Our toy soccer goal is built by the child from loose panels and taken apart again. Please design the roof; 200,000 a year.

It spans two upright side panels whose inner faces are 241.5 mm apart. Each side is 2.5 mm thick and 85.5 mm deep. Datum: the middle of that depth. Each side has two slots for the roof, centred 22 mm in front of and behind the datum, 8.2 mm long from front to back and 2.7 mm high, with a small lead-in on the inner face. The back panel's front face lies 38 mm behind the datum.

The roof should look like netting and stop a 35 mm ball of 5 g at about 1.4 m/s. It carries nothing else, but children will bend it. It must clip in and out by hand, many times, and lie flat in a carton 350 x 270 mm inside.

Bending and repeated clipping call for a tough, flexible plastic, so the roof is a PP panel moulded flat. It measures 241.5 x 81.6 mm, 251 mm over its clips, and ends 0.2 mm in front of the back panel.

A frame 7 mm wide and 2.5 mm thick surrounds a honeycomb 1.5 mm thick. The cells are 11.4 mm across, far too small for the ball, between bars of 1.6 mm.

Each end has two clips in the panel's own plane, so the mould needs no slides. A clip is a pair of prongs, 1.2 mm thick, whose barbs catch behind the side panel with 0.15 mm of play. Notches beside them lengthen the prongs to 8 mm. Passing the slot bends each by 0.4 mm, a strain of 1.5 x 1.2 x 0.4/8² = 1.1 %, which PP takes again and again. A tongue between the prongs stops them from being pinched too far.

The clips sit off the panel's centre, because the roof lies forward of the back panel.

CAD program (CadQuery, mm):

```python
"""Goal roof. The origin is the middle of its underside, 2.975 mm in front of the brief's datum; +y points to the back."""

import math
import cadquery as cq

WALL = 1.2
DRAFT = 1.0


def toward(centre, distance, angle):
    return centre[0] + distance * math.cos(math.radians(angle)), centre[1] + distance * math.sin(math.radians(angle))


BARB = 0.5
NET_PITCH, NET_BAR, NET_T, GOAL_BAND, GOAL_T = 13, 1.6, 1.5, 7, 2.5
NET_ROW = NET_PITCH * math.sqrt(3) / 2
GOAL_ROOF, GOAL_SIDE = (35, 6), (11, 12)
TAB_HALF = 4
TAB_PRONG = 1.2
TAB_ROOT = 5.4
TAB_NOSE = 2
ROOF_TABS = (-22, 22)


def lean(depth, draft=DRAFT):
    return abs(depth) * math.tan(math.radians(draft))


def facing_down(level):
    return cq.Workplane(cq.Plane(origin=(0, 0, level), xDir=(1, 0, 0), normal=(0, 0, -1)))


def flared(length, width, height, draft):
    """A rectangular cutter on z = 0 that widens upward by the draft."""
    by = 2 * lean(height, draft)
    return facing_down(height).rect(length + by, width + by).extrude(height, taper=draft)


def rounded(length, width, radius):
    return cq.Sketch().rect(length, width).vertices().fillet(radius)


def panel_size(cells):
    return cells[0] * NET_PITCH / 2 + 2 * GOAL_BAND, cells[1] * NET_ROW + 2 * GOAL_BAND


GOAL_D = panel_size(GOAL_SIDE)[0]
ROOF_SHIFT = (GOAL_D - GOAL_BAND - GOAL_T - panel_size(GOAL_ROOF)[1]) / 2 - 0.2  # the roof lies in front of the back


def goal_panel(cells, tabs=()):
    """A honeycomb in a frame, flat on z = 0; tabs are the places along y of the clips at each end."""
    length, width = panel_size(cells)
    x = length / 2
    field = length - 2 * GOAL_BAND, width - 2 * GOAL_BAND

    panel = (
        cq.Workplane("XY")
        .placeSketch(rounded(length, width, 1))
        .extrude(GOAL_T, taper=DRAFT)
        .cut(flared(*field, GOAL_T, 3))
    )

    # clips
    root, catch, inner = x - TAB_ROOT - 1, x + GOAL_T + 0.15, TAB_HALF - TAB_PRONG
    pocket = flared(TAB_ROOT + 1, 2 * (TAB_HALF + WALL), GOAL_T, DRAFT).translate((x + (1 - TAB_ROOT) / 2, 0, 0))
    shank = (
        cq.Workplane("XY")
        .polyline([(root, inner), (catch + TAB_NOSE / 2, inner), (catch + TAB_NOSE / 2, TAB_HALF), (root, TAB_HALF)])
        .close()
        .extrude(GOAL_T, taper=DRAFT)
    )
    nose = (
        cq.Workplane("XY")
        .polyline([
            (catch, inner),
            (catch + TAB_NOSE, inner),
            (catch + TAB_NOSE, TAB_HALF - 0.4),
            (catch + 0.4, TAB_HALF + BARB),
            (catch, TAB_HALF + BARB),
        ])
        .close()
        .extrude(GOAL_T, taper=DRAFT)
    )
    prong = shank.union(nose)
    tongue = (  # tongue between the prongs
        cq.Workplane("XY", origin=((root + catch) / 2, 0, 0))
        .placeSketch(rounded(catch - root, 2 * (inner - WALL), 0.5))
        .extrude(GOAL_T, taper=DRAFT)
    )
    for at in tabs:
        space = pocket.translate((0, at, 0))
        panel = panel.cut(space).cut(space.mirror("YZ"))
        for piece in (prong, prong.mirror("XZ"), tongue):
            placed = piece.translate((0, at, 0))
            panel = panel.union(placed).union(placed.mirror("YZ"))

    # honeycomb
    corner = (NET_PITCH - NET_BAR + 2 * lean(NET_T, 3)) / math.sqrt(3)
    opening = (
        facing_down(NET_T)
        .polyline([toward((0, 0), corner, 30 + 60 * k) for k in range(6)])
        .close()
        .extrude(NET_T, taper=3)
        .val()
    )
    grid = [
        (k * NET_PITCH / 2 - field[0] / 2, row * NET_ROW - field[1] / 2)
        for row in range(cells[1] + 1)
        for k in range(row % 2, cells[0] + 1, 2)
    ]
    openings = cq.Workplane("XY").pushPoints(grid).eachpoint(lambda place: opening.moved(place))
    net = cq.Workplane("XY").rect(field[0] + 0.6, field[1] + 0.6).extrude(NET_T).cut(openings)
    return panel.union(net)


result = goal_panel(GOAL_ROOF, [at - ROOF_SHIFT for at in ROOF_TABS])
```
